- Covers and ties together the five blade roots of a small wind turbine's rotor.
- Datum: the rotor's axis, on the flat top of the roots.
- Roots: 72 degrees apart, flat from radius 33 to 73 mm.
- Each root has two M6 screws, at radii 39 and 65 mm, in steel sleeves 10 mm outside and 6.4 mm inside. The sleeves end flush with the root, and the screws are tightened to 7 N m on 12 mm washers.
- In the middle a dome nut rises 3.5 mm above the datum; it is 16.6 mm across at the datum.
- Fully exposed to rain.
- It comes off whenever a blade is changed.
- 4,000 a year.

Each screw presses the plate onto its sleeve with about 5.8 kN (7 N m over 0.2 × 6 mm). On the sleeve's 44 mm² that is some 130 MPa. Stainless 304 bears it, and needs no coating that the screws would crush.

A flat disc does the whole job, so it is laser cut from 1.5 mm sheet and deburred. At 146 mm across it covers the roots to their ends.

Ten 6.6 mm holes take the screws. They are the normal clearance for M6, and let the plate drop over all five blades at once. The 20 mm hole in the middle clears the nut's dome by 1.7 mm all round, so the plate lies on the sleeves and not on the nut.

The part in OpenSCAD (millimetres):

```openscad
// Top plate.

$fn = 192;

BLADES = 5;
BLADE_SCREW_R = [39, 65];
BLADE_CLEAR = 6.6;  // clearance hole for M6, ISO 273
HUB_D = 146;
TOP_PLATE_T = 1.5;
TOP_PLATE_HOLE = 20;  // the hole clears the dome of the shaft nut

module blade_screw_places() {
    for (k = [0 : BLADES - 1], r = BLADE_SCREW_R)
        rotate(360 * k / BLADES)
            translate([r, 0])
                children();
}

linear_extrude(TOP_PLATE_T)
    difference() {
        circle(d = HUB_D);
        circle(d = TOP_PLATE_HOLE);
        blade_screw_places()
            circle(d = BLADE_CLEAR);
    }
```
